A servo's gears turn on hardened 2 mm steel pins whose ends are held in glass-filled nylon. At stall the worst pin end pushes sideways with about 230 N, which is too much for a bare pin in plastic. Design the bush that goes between; we need 30,000 a year.

Its datum is the plastic face it seats against. The hole there is 3.96 mm in diameter and 1.5 deep, blind, in a boss 6.2 across. The pin must slide in and out by hand for service, and it reaches almost to the bottom of the hole.

Steel gears turn against the bush's outer face at up to 4,000 rpm. That face has to lie 0.25 mm above the plastic, because the gears' end float is counted from it. Everything is greased.

A bare pin would press on the nylon with 230 / (2 × 1.5) = 77 MPa. With a body 4 mm in diameter the straight part, 1.2 long, brings that down to 48 MPa.

The body is 0.04 larger than its hole, so it stays put, and a 0.2 chamfer starts it straight. It is 1.4 long in the 1.5 hole: the flange always seats before the body touches bottom, which keeps the thrust face at the right height.

The flange is 4.8 across and 0.25 thick. It gives the gears brass to rub on in place of glass-filled plastic.

The bore is 2.02, free on the pin but close enough to hold the gear centres, with a small cone at the mouth so that the pin finds it when the housing closes. Brass C360 turns fast from bar, which counts at this number, and runs well against steel.

CAD program (CadQuery, mm):

```python
"""Pin bush. The flange's seating face is at z = 0, the body below it. Its straight knurl is not drawn"""

import cadquery as cq

PIN_BORE = 2.02
BUSH_D = 4
BUSH_L = 1.4
BUSH_FLANGE_D = 4.8
BUSH_FLANGE_T = 0.25
BUSH_CHAMFER, BUSH_LEAD_IN = 0.2, 0.15

result = (
    cq.Workplane("XY")
    .circle(BUSH_D / 2)
    .extrude(-BUSH_L)
    .faces("<Z")
    .edges()
    .chamfer(BUSH_CHAMFER)
    .union(cq.Workplane("XY").circle(BUSH_FLANGE_D / 2).extrude(BUSH_FLANGE_T))
    .faces(">Z")
    .workplane(origin=(0, 0, 0))
    .hole(PIN_BORE)
    .faces(">Z")
    .edges("%CIRCLE")
    .edges(cq.selectors.RadiusNthSelector(0))
    .chamfer(BUSH_LEAD_IN)
)
```
